A hinged control box on our machine closes against a flat steel back plate with a foam gasket. One M5 screw through the box's side wall keeps it shut. We need the small piece on the back plate that receives this screw, 300 a year.

Measure along the plate from the hinge pin's axis, and outwards from the plate's face. The pin is 2.6 out. The closed wall's inner face is 190 along, and its edge is 2.5 out. The screw's axis is 10.1 out; the screw is 10 long and the wall 1.5 thick. The gasket is cut away over 40 mm beside the screw.

The wall has to swing past your piece without touching. The gasket pushes the box outwards with about 100 N. The inside is dry.

The wall's edge swings on a 190 mm radius, so the lug has to stay inside that arc. I set its face 1.2 mm inside the closed wall. At that distance the edge clears anything up to √(190² − 188.8²) + 2.6 = 23.9 mm from the back plate. The lug is 16.6 mm long, which still leaves 6.5 mm of steel beyond the screw's axis. The edge then passes its outer corner by 190 − √(188.8² + 14²) = 0.7 mm. At 0.6 mm inside the wall, it would pass by less than 0.1 mm. Paint and welding use that up, and filing 1 mm off the corner would only bring it to 0.15 mm. The screw still reaches through the whole thread: wall, gap and lug take 1.5 + 1.2 + 4.8 = 7.5 of its 10 mm.

It is a piece of 4.76 mm S235, laser-cut, tapped M5 and welded to the plate on edge. That thickness holds about six turns of thread, so no loose nut lies inside the box. The gasket's 100 N pulls in the lug's own plane and is trivial for it.

At 30 mm, it fits the gap in the gasket with 5 mm at each end. The outer corners are rounded.

The part in CadQuery (millimetres):

```python
"""Box lug. It stands on the box's back, inside the gasket, and takes the box's screw.

The back plate's face is x = -111.9, and -x points outwards from it. The lug's face towards the box's wall is y = 0, and +y points to the hinge. It is welded on with this face 1.2 inside the closed wall. z is up.
"""

import cadquery as cq

T2 = 1.9
T5 = 4.76

MAST_X = 110
LOCK_SCREW = (-122, 1414)

x, z = LOCK_SCREW
lug = (
    cq.Workplane("XZ")  # sketches in x and z; a positive extrusion goes to -y, a negative one to +y
    .moveTo(x - 6.5, z - 15)
    .rect(-MAST_X - T2 - (x - 6.5), 30, centered=False)
    .moveTo(x, z)
    .circle(5 / 2)
    .extrude(-T5)
    .edges("|Y and <X")
    .fillet(4)
)

result = lug
```
